Inside the foot of a robot, the cable bundle needs a fixed point before it rises and twists with the arm. The foot offers a flat boss with two M6 threads, 20 mm apart in y; the point midway between them is the origin and z stands out of the boss. The boss is flat from x = -16, where the foot's side wall rises along z, to x = 14, and is 76 wide in y. A bought two-part clamp, 30 long in z and 71 wide, is to be centred at z = 35 with its seat at x = 40, facing away from the origin; two M6 screws, 52 apart, pass through it from the seat's side. The boss is reached along z only, through an opening in the foot. Cable weight and pull come to about 50 N. Damp can get in. 300 a year.

Two flat seats at right angles make an angle bracket: one blank, laser cut from 6 mm S355, bent once and zinc plated against the damp.

It is 71 wide, like the clamp. The upright's outer face stands at x = 40 and its top at z = 50. With an inner bend radius of 10 the outside is flat from z = 16, so the clamp, from 20 to 50, lies fully on flat metal.

The foot reaches 9 mm behind the screws, which leaves 5.7 mm of metal beyond their 6.6 mm holes. In front of them it stays flat to x = 24, so heads and driver have a straight way in along z.

The bundle runs 29 mm outside the seat. 50 N at 69 mm from the screws gives 3,450 N·mm, about 10 MPa across the foot's holes.

The model, in FreeCAD:

```python
"""Base bracket."""

import math

import FreeCAD as App
import Part
from FreeCAD import Vector

BRACKET_PITCH = ((0, 10), (0, -10))


class Clamp:
    """A harness clamp, DIN 3015-1."""

    def __init__(self, wide, pitch):
        self.wide = wide
        self.pitch = pitch

    @property
    def points(self):
        return (0, self.pitch / 2), (0, -self.pitch / 2)


BUNDLE_CLAMP = Clamp(71, 52)
CLAMP_LONG = 30
BASE_BRACKET = (40, 50, BUNDLE_CLAMP)
BRACKET_SHEET, BRACKET_BEND, BRACKET_HEEL = 6, 10, 9


def clamp_seat(reach, height):
    return Vector(reach, 0, height - CLAMP_LONG / 2)


def cable_bracket(reach, height, clamp):
    t = BRACKET_SHEET
    y0 = -clamp.wide / 2
    outer = BRACKET_BEND + t
    bend_x, bend_z = reach - outer, outer
    c = math.sqrt(0.5)

    def at(x, z):
        return Vector(x, y0, z)

    profile = Part.Wire([
        Part.LineSegment(at(-BRACKET_HEEL, 0), at(bend_x, 0)).toShape(),
        Part.Arc(at(bend_x, 0),
                 at(bend_x + outer * c, bend_z - outer * c),
                 at(reach, bend_z)).toShape(),
        Part.LineSegment(at(reach, bend_z), at(reach, height)).toShape(),
        Part.LineSegment(at(reach, height), at(reach - t, height)).toShape(),
        Part.LineSegment(at(reach - t, height), at(reach - t, bend_z)).toShape(),
        Part.Arc(at(reach - t, bend_z),
                 at(bend_x + BRACKET_BEND * c, bend_z - BRACKET_BEND * c),
                 at(bend_x, t)).toShape(),
        Part.LineSegment(at(bend_x, t), at(-BRACKET_HEEL, t)).toShape(),
        Part.LineSegment(at(-BRACKET_HEEL, t), at(-BRACKET_HEEL, 0)).toShape(),
    ])
    p = Part.Face(profile).extrude(Vector(0, clamp.wide, 0))

    seat = clamp_seat(reach, height)
    holes = [Part.makeCylinder(6.6 / 2, t, seat + Vector(-t, y, -x), Vector(1, 0, 0))
             for x, y in clamp.points]
    holes += [Part.makeCylinder(6.6 / 2, t, Vector(x, y, 0)) for x, y in BRACKET_PITCH]
    return p.cut(holes)


result = cable_bracket(*BASE_BRACKET)
Part.show(result)
```
